High on a ladder made to look like a ruin, one rung has snapped and hangs from a single rail. Measured along the rung from that rail's inner face, the mortise runs 58.9 mm outward. It is 26 mm thick and 38 high, with 6 mm corners and a 3 mm lead-in, and tilts so that the rung droops 10 degrees toward its free end. The other rail's broken top stands about 360 mm away on the inner side, and the rung must stop short of it. It isn't a step, but a climber may grab its very end with 250 N in any direction, and it must never drop on people below. Twelve a year, for indoor use.

A grabbed cantilever is worst at its root. The rung reaches about 316 mm, so 250 N gives 79 Nm there. The oak tenon fills the mortise with 0.2 mm of play, and its 25.8 × 37.8 mm section has about 3,880 mm³ the weak way: 20 MPa, against 30 for graded oak.

With the droop and no second rail, nothing else would keep it from sliding out, so the tenon is glued. Only beyond the rail's outer face does it shrink to a worn-looking 18 × 28 mm, where it carries nothing, and it runs on for 80 mm.

The body is 36 mm thick and flares to a 53 mm shoulder. Over its last 100 mm it breaks away in steps and thins to a splinter about 9 mm thick. The break keeps a 6 mm cutter radius, which also blunts it for hands.

The part in FreeCAD (millimetres):

```python
"""Rung e."""

import math

import FreeCAD as App
import Part
from FreeCAD import Vector

SLANT = 10  # rungs e and f droop toward their broken ends
DEPTH = 70
LONG = (151, 209)  # left and right face of the long rail, at the rung
SLIM = (26, 38)  # mortises above a to d, where a tenon alone carries its rung
WORN = (18, 28)  # what stands in the open of e's and f's tenons
TENON_R = 6  # tenon edges suit the routed mortise's corners
ROOT_R = 3  # fillet at a tenon's root, and the mortise's lead-in that clears it
PLAY = 0.2  # a tenon is this much under its mortise, and is knocked home
THICK = 36  # of the body, which is round at its waist
LAND = 2  # flat left between the rounds
BODY = {-330: (-19, 19), -220: (-18, 19), -145: (-16, 21), -70: (-16, 23), 0: (-25, 28)}
PROUD = 80  # tenon beyond the right rail
TRIM = 2  # a tenon is this much longer until its end is shaped
TIP_R = 6  # a rung's end keeps the cutter's radius
BLUNT = [(-8, -26), (0, -13), (0, 13), (-8, 26)]  # a tenon's end, from its tip
RUNG_BREAK = [(-222, -24), (-248, -8), (-266, -6), (-288, 3), (-324, 8), (-302, 26)]
SPLINTER = [(-220, 19), (-325, 3)]  # a broken end thins out: (x, half its thickness)


def beyond(points, radius, way):
    """All that lies past a line of points, at distance way along x."""
    first, last = points[0], points[-1]
    outline = [*points, (last[0] + way, last[1]), (first[0] + way, first[1]), first]
    wire = Part.makePolygon([Vector(x, -THICK, z) for x, z in outline])
    waste = Part.Face(wire).extrude(Vector(0, 2 * THICK, 0))
    # the line's inner corners are the ones between its lowest and highest point
    corners = [
        edge
        for edge in waste.Edges
        if edge.BoundBox.YLength > THICK
        and first[1] + 1 < edge.CenterOfMass.z < last[1] - 1
    ]
    return waste.makeFillet(radius, corners)


# The rung's body, from shoulder to shoulder
under, top = (
    [Vector(x, -THICK / 2, row[side]) for x, row in BODY.items()] for side in (0, 1)
)
under_curve = Part.BSplineCurve()
under_curve.interpolate(under)
top_curve = Part.BSplineCurve()
top_curve.interpolate(top)
outline = Part.Wire(
    [
        under_curve.toShape(),
        Part.LineSegment(under[-1], top[-1]).toShape(),
        top_curve.toShape(),
        Part.LineSegment(top[0], under[0]).toShape(),
    ]
)
body = Part.Face(outline).extrude(Vector(0, THICK, 0))
long_edges = [edge for edge in body.Edges if isinstance(edge.Curve, Part.BSplineCurve)]
body = body.makeFillet((THICK - LAND) / 2, long_edges)

# Each tenon as (x of its shoulder, length, section)
end = max(BODY)
fit = [size - PLAY for size in SLIM]
inside = (LONG[1] - LONG[0]) / math.cos(math.radians(SLANT))
tenons = [(end, inside, fit), (end + inside, PROUD + TRIM, WORN)]

for x, reach, (wide, high) in tenons:
    tenon = Part.makeBox(reach, wide, high, Vector(x, -wide / 2, -high / 2))
    corners = [edge for edge in tenon.Edges if edge.BoundBox.XLength > reach / 2]
    tenon = tenon.makeFillet(TENON_R - PLAY / 2, corners)
    body = body.fuse(tenon)
    root_box = App.BoundBox(
        x - 1, -wide / 2 - 1, -high / 2 - 1, x + 1, wide / 2 + 1, high / 2 + 1
    )
    root_edges = [edge for edge in body.Edges if root_box.isInside(edge.BoundBox)]
    body = body.makeFillet(ROOT_R, root_edges)

# What is cut off each end: the corners of the tenon, and the break
tip_x = end + inside + PROUD
blunt_end = [(tip_x + along, up) for along, up in BLUNT]
body = body.cut(beyond(blunt_end, TIP_R, 2 * DEPTH))
body = body.cut(beyond(RUNG_BREAK, TIP_R, -2 * DEPTH))

root, tip = SPLINTER
outline = [tip, root, (root[0], THICK), (tip[0], THICK), tip]
wire = Part.makePolygon([Vector(x, y, -2 * DEPTH) for x, y in outline])
splinter = Part.Face(wire).extrude(Vector(0, 0, 4 * DEPTH))
body = body.cut(splinter).cut(splinter.mirror(Vector(0, 0, 0), Vector(0, 1, 0)))

result = body
Part.show(result)
```
